Lower half of an axle's gear housing. Origin: the differential's middle, on the split plane; u points away from the truck's middle, y across, z up.

- Crown wheel: sweeps 38.6 mm diameter, out to y −9.8.
- Differential bearings: 15 mm outside, from 11 to 15 each side.
- Pinion bearings: 10 mm outside, at u −21 to −25 and −27 to −31.
- Pinion: its head sweeps 15.3 mm diameter, back to u −20.3.
- Outdrives: 10 mm diameter, out through both ends from 15.3 each side.
- Base plate: at z −23. 2.9 mm screws come up at (±14, ±14) with 7 mm of thread. Two slots 3.2 mm wide, at y ±6, run from u 0 to 9; the case slides along them into place.
- Upper half: 2.9 mm screws at (±14, ±14) reach 12 mm down, and at (−27, ±8.3) 7 mm.

A landing lifts the case with 300 N, through the shocks, whose push passes the case at about u 14. The pinion's teeth push with 190 N. Keep grease in and grit out. 20,000 a year.

The shape has half bearing seats, a round gear room and posts, all open to the split plane, so one moulding in PA6-GF30 makes it without machining. The filled grade holds the gears in mesh.

The room has a radius of 20.3 mm, 1 mm outside the crown wheel. With a 2 mm wall the belly stays 0.7 mm above the plate, so the case stands on its posts and not on its belly.

Four posts, 7.2 mm at the split and 6.4 mm at the foot, run the full 23 mm and take the landing load straight from the upper screws to the lower ones. It comes up in line with the outer pair, so those two carry nearly all of it, 150 N each. That is 6 MPa on the 26 mm² left round the screw at the foot, far below what PA6-GF30 bears. The posts' 2.3 mm pilot holes come from both ends and leave 1.9 mm between them. Two shorter posts clamp the nose beside the pinion bearings.

Two 3 mm pegs reach 2 mm into the plate's slots and guide the case home. The room is drawn on past the case's three open ends and leans 4° out there, so that the mould halves shut without rubbing.

The model, in OpenSCAD:

```openscad
// Lower gear case.

$fn = 96;
eps = 0.01;

PLATE_Z = 51;
DRIVE_Z = 74;  // centre shafts and differentials
DRAFT = 1;
PIN_DRAFT = 0.6;
PILOT = 2.3;
LEAD_IN = 0.4;
DRUM_R = 20.3;
DRUM_HALF = 10.8;
CASE_WALL = 2;
CASE_POST = [14, 14];
NOSE_POST = [-27, 8.3];
NOSE_U = -31.5;
DIFF_BEARING = 11;
PINION_BEARINGS = [21, 27];
SIDES = [1, -1];

CASE_FEET = [for (u = SIDES, y = SIDES) [u * CASE_POST.x, y * CASE_POST.y]];
NOSE_SCREWS = [for (s = SIDES) [NOSE_POST.x, s * NOSE_POST.y]];
PEG = [3, 2];  // diameter, length
CASE_PEG_Y = 6;
CASE_ROUND = 1.5;

depth = PLATE_Z - DRIVE_Z;

// A half profile of (radius, height), continued by its mirror image below.
function both_sides(points) = concat(
    points,
    [for (i = [len(points) - 1 : -1 : 0]) [points[i].x, -points[i].y]]
);

// A profile of (radius, height), turned about the differential's axis.
module spun_across(profile) {
    rotate([-90, 0, 0])
        rotate_extrude($fn = 192)
            polygon(profile);
}

// A profile of (radius, distance forward), turned about the pinion's axis.
module spun_along(profile) {
    rotate([0, -90, 0])
        rotate_extrude()
            polygon(profile);
}

// A post from z = 0 down, narrowing by the draft.
module post(d, length) {
    translate([0, 0, -length])
        cylinder(h = length, d1 = d - 2 * length * tan(DRAFT), d2 = d);
}

// A moulded hole, d across at its floor, which widens toward its mouth.
module core_pin(length, d) {
    h = length + eps;
    cylinder(h = h, d1 = d, d2 = d + 2 * h * tan(PIN_DRAFT));
}

// From root down through the plate's face, with a lead-in.
module peg(root, face) {
    r = PEG[0] / 2;
    tip = face - PEG[1];
    rotate_extrude()
        polygon([
            [0, root], [r, root], [r - 0.05, tip + LEAD_IN],
            [r - 0.05 - LEAD_IN, tip], [0, tip]
        ]);
}

// What the case encloses: crown wheel, pinion and their bearings.
// It runs on past the case's three open ends.
module case_room() {
    first = PINION_BEARINGS[0];
    second = PINION_BEARINGS[1];
    spun_across(both_sides([
        [0, 18], [6.6, 18], [6.6, DIFF_BEARING + 4], [7.5, DIFF_BEARING + 4],
        [7.5, DRUM_HALF + 0.15], [DRUM_R, DRUM_HALF - 0.15]
    ]));
    spun_along([
        [0, 15], [8.3, 15], [8.3, first - 0.3], [5, first - 0.2],
        [5, first + 4], [4.2, first + 4], [4.2, second], [5, second],
        [5, 34], [0, 34]
    ]);
}

module case_shell() {
    r = DRUM_R + CASE_WALL;
    half = DRUM_HALF + CASE_WALL;

    // The drum's rim is rounded where its slightly sloping side meets it.
    slope = atan(0.4 / (r - 9.8));
    sweep = 90 - slope;
    centre = [r - CASE_ROUND, half - 0.2 - CASE_ROUND * tan(sweep / 2)];
    rim = [for (i = [0 : 12]) let (a = sweep * (1 - i / 12))
        centre + CASE_ROUND * [cos(a), sin(a)]];

    intersection() {
        union() {
            spun_across(both_sides(concat(
                [[0, 16.5], [9.3, 16.3], [9.8, half + 0.2]], rim
            )));
            spun_along([
                [0, 15], [10.2, 15], [10.2, 22.4], [7.3, 23.4],
                [7.3, -NOSE_U - 0.4], [0, -NOSE_U - 0.3]
            ]);
        }
        translate([-50, -50, -50])
            cube([100, 100, 50]);
    }
}

difference() {
    union() {
        case_shell();
        for (p = CASE_FEET)
            translate(p) post(7.2, -depth);
        for (p = NOSE_SCREWS)
            translate(p) post(6.2, 9);
        for (s = SIDES)
            translate([0, s * CASE_PEG_Y, 0]) peg(depth + 1.5, depth);
    }

    case_room();

    for (p = CASE_FEET) {
        translate([p.x, p.y, -12.6])
            core_pin(12.6, PILOT);
        translate([p.x, p.y, depth + 8.5])
            mirror([0, 0, 1])
                core_pin(8.5, PILOT);
    }
    for (p = NOSE_SCREWS)
        translate([p.x, p.y, -8])
            core_pin(8, PILOT);
}
```
